A 5 mm steel release pin lies 9 mm above a flat plate. Two eye bolts hang on it side by side and pull opposite ways, 1,300 N each. We need one piece that serves on both sides of the eyes: it holds the pin straight, and keeps the eyes from following when the pin is pulled out at 2 m/s.

From the point on the pin where the eyes meet:
- The eyes' outer faces are 4 mm away along the pin. 6.5 mm to either side of the pin they turn into round heads of 12 mm diameter.
- The pin comes through the inner guide, is pulled back out that way, and ends 9 mm away in the outer guide.
- The offset pulls load each guide with up to 620 N sideways.
- As the pin is pulled, the two eyes together drag along it with 650 N on a worn dry film, and with 2,100 N on bare metal. The inner guide takes this.
- Spring plungers press on the outer guide from both sides, 33 N each, 12 mm along the pin and 12 mm beside it, at pin height.
- Free room ends 19 mm along the pin, 14 mm to each side, and 18 mm above the plate.

It works once, dry, in vacuum. Six a year.

The guide is a block with a nose. The nose is 10 mm wide, so it passes between the round heads with 1.5 mm on each side, and it ends 0.3 mm from the eye. An eye dragged by the pin meets it at once and is stripped off.

The bore is 5.2 mm and 13.7 mm long, which keeps the pin in line without grease; in the outer guide the pin fills only 4.7 mm of it. Above it 2.4 mm of metal remains in the 14 mm height. The body is 24 mm wide, so its flanks meet the plungers 12 mm from the pin.

Two M3 screws stand 8 mm to each side of the bore. The 620 N acts 9 mm up and tips the block over its edge; the far screw then takes 620 x 9/20 = 280 N. The dragged eyes load the inner guide harder. On bare metal their 2,100 N tips it over its heel, 6 mm behind the screws: each screw takes 2,100 x 9/6/2 = 1,575 N of pull, and 1,050 N across. That is about 480 MPa in an M3 thread, and 530 MPa in the far screw with the 620 N on top. Stainless screws of class 70 yield at 450 MPa, so these must be 12.9 steel.

I mill it upright from 7075-T6, with 2.5 mm radii at the nose's root, and drill the bore in a jig from the nose. Hard anodising and a dry film keep the pin from seizing.

The part in build123d (millimetres):

```python
"""Pin guide. The origin lies on the plate under the pin, 12 mm along it from where the eyes meet; +x looks toward them."""

from build123d import *

CLEAR = {2: 2.4, 2.5: 2.9, 3: 3.4, 4: 4.5, 5: 5.5}
RING_H = 9
PIN_D = 5
EYE_T = 4
GUIDE_X, GUIDE_HEEL, GUIDE_TOE, GUIDE_W, GUIDE_H, GUIDE_PLAY, GUIDE_HOLES = 12, 6, 4, 24, 14, 0.2, [(0, -8), (0, 8)]  # one on each side of the eyes
NOSE_W, NOSE_R, NOSE_GAP = 10, 2.5, 0.3  # the guides' noses shut the eyes in, and the inner one strips them off the pin
DOWN = (0, 0, -1)
ON_FLOOR = (Align.CENTER, Align.CENTER, Align.MIN)


def flat(points, z, along=DOWN):
    """Holes (mouth, direction) that start at one height."""
    return [((x, y, z), along) for x, y in points]


def drill(holes, d, depth):
    with Locations(*[Plane(at, z_dir=along) for at, along in holes]):
        Cylinder(d / 2, depth, align=ON_FLOOR, mode=Mode.SUBTRACT)


GUIDE_NOSE = GUIDE_X - EYE_T - NOSE_GAP
GUIDE_BORE, GUIDE_L = [((GUIDE_NOSE, 0, RING_H), (-1, 0, 0))], GUIDE_HEEL + GUIDE_NOSE


def guide_plan():
    """The nose looks along +x, and passes between the eye bolts' round heads."""
    with BuildSketch() as plan:
        with Locations((-GUIDE_HEEL, 0)):
            Rectangle(GUIDE_HEEL + GUIDE_TOE, GUIDE_W, align=(Align.MIN, Align.CENTER))
            Rectangle(GUIDE_L, NOSE_W, align=(Align.MIN, Align.CENTER))
        fillet([v for v in plan.vertices() if abs(v.Y) > NOSE_W] + plan.vertices().group_by(Axis.X)[-1], 1)
        fillet([v for v in plan.vertices() if abs(v.X - GUIDE_TOE) < 0.01 and abs(v.Y) < NOSE_W], NOSE_R)
    return plan.sketch


with BuildPart() as guide:
    extrude(guide_plan(), amount=GUIDE_H)
    drill(flat(GUIDE_HOLES, GUIDE_H), CLEAR[3], GUIDE_H)
    drill(GUIDE_BORE, PIN_D + GUIDE_PLAY, GUIDE_L)

result = guide.part
```
